This is the swivel housing for a mower's front caster. The caster's leg is a 12 mm steel rod that turns freely and also slides down 10 mm when the nose is lifted.

Datum is the underside of a 3 mm aluminium plate, 165 mm above the ground. The plate has a 20.2 mm hole on the swivel axis and two 6.6 mm holes 46 mm apart across it. A 2 mm sensor bracket lies on top, under the same screws.

The leg runs in two bought plastic bushes: 12 mm bore, 14 mm outside, 10 mm long including a flange 20 mm across and 1 mm thick. A 10 mm collar on the leg bears on the lower end in use, and another lands on the upper end when the leg drops. Below the plate the leg is straight for 43 mm, and the lower collar needs part of that. Above there are 60 mm for everything.

The wheel axle is 30 mm off the swivel axis and 45 mm above the ground. Expect 180 N upwards and 150 N sideways there. Wet and gritty. 1,200 a year.

The sideways push acts about 100 mm below the housing, so what matters is how far apart the bushes are.

I let the hub pass through the plate: 26 mm below and 21 mm above. The bushes' centres are then 38 mm apart. The two loads make about 20 N m, so the lower bush carries 20.2 / 0.038 + 150 = 680 N, or 5.7 MPa on acetal. A hub that ended at the plate would have 17 mm between centres and more than twice the couple.

It is turned from 6061 aluminium. The flange's face, the spigot and the reamed 14 mm bore come from one chucking, so the leg stands square to the plate.

The spigot is 20 mm across, to suit the plate's hole, with a 3 mm wall. Below, the body is 30 mm across, where the load is higher. A flange of 60 mm, 9 mm thick, spreads the moment on the thin plate and holds two M6 threads. All bore ends have lead-ins for pressing the bushes.

The model, in CadQuery:

```python
"""Caster hub. Its spigot stands up through the front plate, so that the two bushes lie far apart."""

import cadquery as cq

CASTER_HUB_D, CASTER_HUB_H, CASTER_FLANGE, CASTER_SPIGOT, CASTER_BOLTS = 30, 26, (60, 9), (20, 21), 46
SWIVEL_BUSH = (14, 10, 20, 1)

LEAD_IN = 0.5

bore, (flange, t), (spigot, top), h = SWIVEL_BUSH[0] / 2, CASTER_FLANGE, CASTER_SPIGOT, CASTER_HUB_H

bolt_holes = cq.Workplane("XY").polarArray(CASTER_BOLTS / 2, 0, 360, 2).circle(6 / 2).extrude(20, both=True)

result = (
    cq.Workplane("XZ")
    .polyline([
        (bore + LEAD_IN, top), (spigot / 2 - LEAD_IN, top), (spigot / 2, top - LEAD_IN), (spigot / 2, 0),
        (flange / 2, 0), (flange / 2, -t), (CASTER_HUB_D / 2, -t), (CASTER_HUB_D / 2, -h),
        (bore + LEAD_IN, -h), (bore, LEAD_IN - h), (bore, top - LEAD_IN),
    ])
    .close()
    .revolve(360, (0, 0, 0), (0, 1, 0))
    .cut(bolt_holes)
)
```
